A folding camera drone has a gap in its underside between the swinging camera mount and the battery pack. This part closes it. Positions are from the line through two bosses on the body frame; heights are from the frame's lower rim.

- The bosses stand 42 mm apart, are 3.6 mm across, end 4 mm below the rim and have 1.35 mm pilot holes.
- The frame is 50 mm wide at the rim, and its side walls end 9.6 mm ahead of the line. The outside should run on flush.
- An upright wall in the frame ends at the rim, 3 mm ahead of the line. Fan air must not leak beneath it.
- From the foot of that wall the frame's own floor, 1.2 mm thick, runs aft with its underside at the rim. The bosses hang from it, and the fan blows above it.
- The battery's front face is 5 mm behind the line, and the pack drops straight down.
- The camera mount sweeps a space 38 mm wide that reaches to 6 mm ahead of the line.
- Use is outdoors, 0 to 40 °C, with knocks on landing. 6,000 a year.

The part is a shallow tray that carries almost no load but is seen and knocked, so it is injection moulded in PC-ABS, which is tough and takes a good surface.

The tray is 5.4 mm deep with 1.4 mm walls. That puts the inside of its floor exactly on the ends of the bosses, so the screws clamp the floor and don't bend it. Two countersunk holes keep the heads flush with the underside.

A 0.8 mm rib crosses the tray under the frame's upright wall and carries that wall down to the tray's floor. The frame's floor already holds the fan's air; the rib closes the front of the tray, so that air which seeps past that floor can't pass forward beneath the wall.

The rib is 57% as thick as the 1.4 mm floor that it stands on, where about 60% is the usual limit. At 1.2 mm, like the frame's floor, it would be 86%, and a sink line would show across the underside.

The front edge has a bay 40 mm wide that reaches to 5 mm ahead of the screws. It clears the camera mount by about 1 mm, and the tray's sides still run forward to meet the frame's. The rear wall leaves just over 0.5 mm to the battery.

Everything draws in one direction from the rim, so the mould needs no slides.

CAD program (build123d, mm):

```python
"""Chin cover. Forward is -y and up is +z; the line through the bosses is at y = -58, and the frame's lower rim at z = 30.4."""

import math
from build123d import *

WALL = 1.2
DRAFT = 1
SMALL_CLEAR = 1.9
SUNK_HEAD = 3.1
SUNK_GRIP = 1.4
SEAM_Z = 92.8
SIDE_DRAFT = 2
CHIN_Z = 30.4
WAIST = [(27.4, -78), (26.3, -23), (26.3, 96.5, 10)]
BAY_FRONT = -68
CHIN_SCREW = (21, -58)
CHIN_LOW, CHIN_BACK, CHIN_BAY = 25, -53.5, (40, 10)  # the bay in its front edge lets the gimbal's fork swing past


def tan(degrees):
    return math.tan(math.radians(degrees))


def both(half):
    """A left half and its mirror image."""
    return [*half, *((-p[0], *p[1:]) for p in reversed(half) if p[0])]


def outline(points, inset=0):
    """The face inside a polygon with rounded corners, drawn in by inset."""
    spots = [Vector(*p[:2]) for p in points]
    hand = math.copysign(1, sum(a.cross(b).Z for a, b in zip(spots, spots[1:] + spots[:1])))
    corners = []
    for k, spot in enumerate(spots):
        a, b = (spot - spots[k - 1]).normalized(), (spots[(k + 1) % len(spots)] - spot).normalized()
        spot += Vector(0, 0, hand).cross(a + b) * (inset / (1 + a.dot(b)))
        radius = max(points[k][2] - inset * math.copysign(1, hand * a.cross(b).Z), 0.3) if len(points[k]) > 2 else 0
        reach = radius * abs(a.cross(b).Z) / (1 + a.dot(b))
        corners.append((spot - a * reach, a, spot + b * reach))
    edges = []
    for (start, way, end), following in zip(corners, corners[1:] + corners[:1]):
        if (end - start).length > 1e-6:
            edges.append(Edge.make_tangent_arc(start, way, end))
        if (following[0] - end).length > 1e-6:
            edges.append(Edge.make_line(end, following[0]))
    return Face(Wire(edges))


def oblong(size, radius, at=(0, 0)):
    return [(at[0] + i * size[0] / 2, at[1] + j * size[1] / 2, radius) for i, j in ((-1, -1), (1, -1), (1, 1), (-1, 1))]


def drafted(points, root, tip, draft=DRAFT, inset=0, true_at=None):
    """An outline drawn along z from root to tip, narrowing by its draft; it has its size at the root, or at true_at."""
    face = outline(points, inset - (0 if true_at is None else abs(true_at - root) * tan(draft)))
    if not draft:
        return Pos(0, 0, root) * Solid.extrude(face, (0, 0, tip - root))
    solid = Solid.extrude_taper(face if face.normal_at().Z > 0 else -face, (0, 0, abs(tip - root)), draft)
    return Pos(0, 0, root) * (solid if solid.center().Z * (tip - root) > 0 else solid.mirror(Plane.XY))


def along_x(points, inset=0, start=-80, end=80):
    """A side view (y, z) drawn across."""
    return Solid.extrude(Plane.YZ.offset(start) * outline(points, inset), (end - start, 0, 0))


def block(x0, x1, y0, y1, z0, z1):
    return Solid.make_box(abs(x1 - x0), abs(y1 - y0), abs(z1 - z0), Plane((min(x0, x1), min(y0, y1), min(z0, z1))))


def countersunk(at, head):
    """The seat of a 1.7 mm countersunk screw that goes up, its head's face at that height."""
    profile = [(0, -9), (SUNK_HEAD / 2 + 0.2, -9), (SUNK_HEAD / 2 + 0.05, 0.15), (SMALL_CLEAR / 2, 0.8), (SMALL_CLEAR / 2, SUNK_GRIP + 0.5), (0, SUNK_GRIP + 0.5)]
    return Pos(*at[:2], head) * Solid.revolve(Plane.XZ * outline(profile), 360, Axis.Z)


def pairs(spots):
    return [(side * p[0], *p[1:]) for p in spots for side in (1, -1)]


def rim_of(part, face_test):
    """The edges between the faces that pass the test and all others."""
    edges = [e for f in part.faces() if face_test(f) for e in f.edges()]
    return [e for e in edges if sum(e.is_same(other) for other in edges) == 1]


def waist(inset=0):
    return drafted(both(WAIST), SEAM_Z + 4, 0, SIDE_DRAFT, inset, SEAM_Z)


def chin_body(inset=0):
    return waist(inset) & along_x([(BAY_FRONT + 0.5 - 9 * inset, CHIN_LOW, 0.6), (CHIN_BACK - 0.2, CHIN_LOW, 1.5), (CHIN_BACK, 40), (BAY_FRONT + 0.25 - 9 * inset, 40)], inset)


with BuildPart() as chin:
    add(chin_body())
    fillet(rim_of(chin.part, lambda f: abs(f.normal_at().X) > 0.9), 0.5)
    add([chin_body(SUNK_GRIP), block(-40, 40, -90, 0, CHIN_Z, 50)], mode=Mode.SUBTRACT)
    add(drafted(oblong((50, 0.8), 0.3, (0, -61.2)), CHIN_LOW + 1, CHIN_Z) & waist(WALL / 2))  # foot of the bulkhead, thin against a sink line below
    add(drafted(oblong(CHIN_BAY, 3, (0, BAY_FRONT)), CHIN_LOW - 1, CHIN_Z, 0), mode=Mode.SUBTRACT)
    add([countersunk(p, CHIN_LOW) for p in pairs([CHIN_SCREW])], mode=Mode.SUBTRACT)

result = chin.part
```
